A walking frame's top bar is two tubes, one sliding in the other, which shorten as the frame folds. Design the inner one.

Datum: the lock button's centre on the sliding axis; x to the right.

- The 6 mm button springs out through the top at x = 0.
- At x = 19 a plastic glide closes the end, with a 16.45 mm shank inside. A 4 mm spring pin holds it from below at x = 13.
- A guide of 19.2 mm bore runs along the tube from x = −26 to x = −171.
- The left end swivels on an upright bolt at x = −216, 43 mm behind the sliding axis and 4 mm below it. The bolt's top leans 6° rearward and 2° to the right. Two bushes, 10.58 mm across, press into the tube from above and below.

The bar carries 190 N end to end. It must slide freely in the wet, and no coat may wear off. 50,000 a year.

The guide and the glide set a 19 mm tube with a 1.2 mm wall. The offset of the pivot governs the stress: 190 N × 43 mm on 281 mm³ is 29 MPa, low for 6063-T6. An anodised surface suits the slide, because paint would scrape off in the guide.

The guide needs straight tube as far as x = −171, yet the pivot lies only 45 mm further on and 43 mm back. One bend of about 64° does it, with a 38 mm radius, two diameters. It starts at about x = −172. From the bend's corner to the pivot is 48 mm, so the bush holes stand on straight tube. The tube runs on 18 mm past them.

It is bent soft on a mandrel, aged, and drilled in a jig. The bush holes are 10.5 mm, for a press fit, and follow the bolt's lean. The button's hole is 6.2 mm, in the top wall only; the spring pin's is 4 mm, in the lower wall only.

The model, in OpenSCAD:

```openscad
// Inner bar.

$fn = 96;

WIDTH = 464;
// legs fore and aft, sides outward at the foot, sides outward at the rear
LEAN = 6;
SPLAY = 2;
TOE = 2;
INNER_D = 19;
WALL = 1.2;
INNER_R = 38;
LOCK_HOLE = 6.3;
CLOSE = 0.1;
TIP_D = 42;
PIVOT_BACK = 70;
BAR_AT = 588;
BAR_ANGLE = 66;
BAR_REACH = 48;
BAR_TAIL = 18;
SPIGOT_D = 10.5;
INNER_END = 19;
BAR_PIN_X = 13;
BAR_PIN_D = 4;

function pos(x = 0, y = 0, z = 0) = [
    [1, 0, 0, x],
    [0, 1, 0, y],
    [0, 0, 1, z],
    [0, 0, 0, 1]
];

function turn(axis, degrees) =
    let (a = axis, c = cos(degrees), s = sin(degrees), v = 1 - c) [
        [v * a.x * a.x + c, v * a.x * a.y - s * a.z, v * a.x * a.z + s * a.y, 0],
        [v * a.x * a.y + s * a.z, v * a.y * a.y + c, v * a.y * a.z - s * a.x, 0],
        [v * a.x * a.z - s * a.y, v * a.y * a.z + s * a.x, v * a.z * a.z + c, 0],
        [0, 0, 0, 1]
    ];

function point(place, x = 0, y = 0, z = 0) =
    let (p = place * [x, y, z, 1]) [p[0], p[1], p[2]];

X = [1, 0, 0];
Y = [0, 1, 0];
Z = [0, 0, 1];
FRONT = turn(X, -LEAN);
PIVOT = FRONT * pos(0, PIVOT_BACK, 0);
LIFT = (TIP_D / 2 - 1) * norm([sin(LEAN), sin(SPLAY)]);
SIDE = pos(-WIDTH / 2, 0, LIFT) * turn(Z, TOE) * turn(Y, SPLAY);
BAR_END = SIDE * PIVOT * pos(0, 0, BAR_AT) * turn(Z, -BAR_ANGLE);
BAR = point(BAR_END, x = BAR_REACH);
INNER_PIVOT = pos(0, -BAR.y, -BAR.z) * BAR_END;
INNER_PATH = [point(INNER_PIVOT, -BAR_TAIL), point(INNER_PIVOT, BAR_REACH), [INNER_END, 0, 0]];
FLIP = turn(X, 180);
INNER_HOLES = [
    [INNER_PIVOT, SPIGOT_D, true],
    [pos(), LOCK_HOLE - CLOSE, false],
    [pos(BAR_PIN_X, 0, 0) * FLIP, BAR_PIN_D, false]
];

// the bend lies in a plane through the x axis, rolled about it
tail = INNER_PATH[0] - INNER_PATH[1];
bend = acos(-tail.x / norm(tail));
roll = atan2(tail.z, tail.y);
setback = INNER_R * tan(bend / 2);
steps = ceil($fn * bend / 360);

// x, y and heading along the path, from its corner
path = concat(
    [[-norm(tail) * cos(bend), norm(tail) * sin(bend), -bend]],
    [for (i = [0 : steps])
        let (h = -bend * (1 - i / steps))
        [setback + INNER_R * sin(h), INNER_R * (1 - cos(h)), h]],
    [[norm(INNER_PATH[2] - INNER_PATH[1]), 0, 0]]
);

// circle of points square to the path
function ring(at, r) = [
    for (i = [0 : $fn - 1])
        let (a = 360 * i / $fn)
        [at[0] - r * cos(a) * sin(at[2]), at[1] + r * cos(a) * cos(at[2]), r * sin(a)]
];

// tube skin: out along the outside, back along the bore
module tube() {
    last = len(path) - 1;
    rings = concat(
        [for (i = [0 : last]) ring(path[i], INNER_D / 2)],
        [for (i = [0 : last]) ring(path[last - i], INNER_D / 2 - WALL)]
    );
    count = len(rings);
    polyhedron(
        points = [for (r = rings) for (p = r) p],
        faces = [
            for (k = [0 : count - 1])
                for (i = [0 : $fn - 1])
                    let (
                        m = (k + 1) % count,
                        j = (i + 1) % $fn,
                        a = k * $fn + i,
                        b = m * $fn + i,
                        c = m * $fn + j,
                        d = k * $fn + j
                    )
                    for (face = [[a, b, c], [a, c, d]]) face
        ],
        convexity = 6
    );
}

difference() {
    translate(INNER_PATH[1])
        rotate([roll, 0, 0])
            tube();
    for (hole = INNER_HOLES)
        multmatrix(hole[0])
            cylinder(d = hole[1], h = 1.5 * INNER_D, center = hole[2]);
}
```
